- A strut that pushes an umbrella's rib outward; sixteen per umbrella, 3.2 million a year.
- Datum: the inner pivot, a 1.0 mm wire in a sliding hub. The hub's slot is 2.25 mm wide and 2.4 mm deep behind the wire, and its rim rises 3 mm above the wire. The strut swings there from level to almost upright.
- Outer pivot: 234.2 mm from the datum, a 1.2 mm rivet through a lug 1.2 mm thick and 8 mm long that reaches 1.8 mm past the rivet. The strut swings about 145° round it.
- Between them, 65 mm from the datum, a link of 1.2 mm wire turns on a 1.2 mm rivet. Its eye is 3.7 mm across, and when folded the link lies along the strut.
- Loads: the link pulls with up to 10 N square to the strut and 23 N along it.

The link has to fold into the strut and the lug has to enter its end, so a channel that is open downward serves both. It is rolled from C45 strip, 0.3 mm thick, then hardened and coated.

Outside it is 2.0 mm wide, which fits the hub's slot and leaves 1.4 mm inside for link and lug. The height of 4.1 mm gives the link's eye 2.0 mm up to the web, where it needs 1.85.

The web is cut away for 5 mm from the inner pivot, past the hub's rim, and for 9 mm at the outer one, past the lug. What remains are forks with rounded ends, which turn within 2.0 mm of the pivot. All three cross holes are 1.3 mm.

Across the strut, 10 N at the link gives 10 × 65 × 169 / 234 = 470 N mm. With a section modulus of about 1.65 mm³ at the hole, that is about 285 MPa, moderate for hardened C45.

The part in CadQuery (millimetres):

```python
"""Stretcher. A channel, open downward, whose web is cut away at both ends to leave forks."""

from math import cos, radians, sin
import cadquery as cq

NOTCH_Z, NOTCH_R = 747, 12
UPPER_Z, UPPER_R = 680, 10.5
EYE_D = 1.3
RIB_SLOPE, RIB_LEGS = -10, [(87, 580, -15), (10, 400, -24), (2, 800, -9), (31, 0, 0)]  # straight, then radius and angle of the bend
CLIP_DROP = 4.5
LINK_AT = 65
CHANNEL_W, CHANNEL_H, CHANNEL_T, CHANNEL_R = 2, 4.1, 0.3, 0.45
CHANNEL_EDGE = 1.8
FORK_IN = 5
FORK_OUT = 9
FORK_R = 1.4


def polar(length, angle):
    return cq.Vector(length * cos(radians(angle)), length * sin(radians(angle)))


def course(legs, start=(0, 0), heading=0):
    """Start, end and heading of each straight of a bent wire or strip; legs are (straight, radius, angle)."""
    at, straights = cq.Vector(start), []
    for feed, radius, angle in legs:
        end = at + polar(feed, heading)
        straights.append((at, end, heading))
        at = end + polar(2 * radius * sin(radians(abs(angle) / 2)), heading + angle / 2)
        heading += angle
    return straights


NOTCH = cq.Vector(NOTCH_R, NOTCH_Z)
UPPER = cq.Vector(UPPER_R, UPPER_Z)
RIB_RUN = course(RIB_LEGS, NOTCH, RIB_SLOPE)
CLIP, CLIP_SLOPE = (RIB_RUN[1][0] + RIB_RUN[1][1]) * 0.5, RIB_RUN[1][2]
JOINT = CLIP + polar(CLIP_DROP, CLIP_SLOPE - 90)
STRETCHER_L = (JOINT - UPPER).Length
WALL_H = CHANNEL_H - CHANNEL_R - CHANNEL_T

corner = CHANNEL_R + CHANNEL_T
web = CHANNEL_W - 2 * corner
length = STRETCHER_L + 2 * CHANNEL_EDGE

# U section, open downward
channel = (
    cq.Workplane("YZ", origin=(-CHANNEL_EDGE, 0, 0))
    .moveTo(CHANNEL_W / 2, -CHANNEL_EDGE)
    .vLine(WALL_H)
    .tangentArcPoint((-corner, corner))
    .hLine(-web)
    .tangentArcPoint((-corner, -corner))
    .vLine(-WALL_H)
    .hLine(CHANNEL_T)
    .vLine(WALL_H)
    .tangentArcPoint((CHANNEL_R, CHANNEL_R))
    .hLine(web)
    .tangentArcPoint((CHANNEL_R, -CHANNEL_R))
    .vLine(-WALL_H)
    .close()
    .extrude(length)
)

# side view: rounded forks, with the web left standing between them
side = (
    cq.Workplane("XZ")
    .center(STRETCHER_L / 2, WALL_H / 2 - CHANNEL_EDGE)
    .rect(length, WALL_H)
    .extrude(CHANNEL_W, both=True)
    .edges("|Y")
    .fillet(FORK_R)
)
middle = (
    cq.Workplane("XY")
    .box(STRETCHER_L - FORK_IN - FORK_OUT, 2 * CHANNEL_W, CHANNEL_H, centered=(False, True, False))
    .translate((FORK_IN, 0, 0))
)
eyes = (
    cq.Workplane("XZ")
    .pushPoints([(0, 0), (LINK_AT, 0), (STRETCHER_L, 0)])
    .circle(EYE_D / 2)
    .extrude(CHANNEL_W, both=True)
)

result = channel.intersect(side.union(middle)).cut(eyes)
```
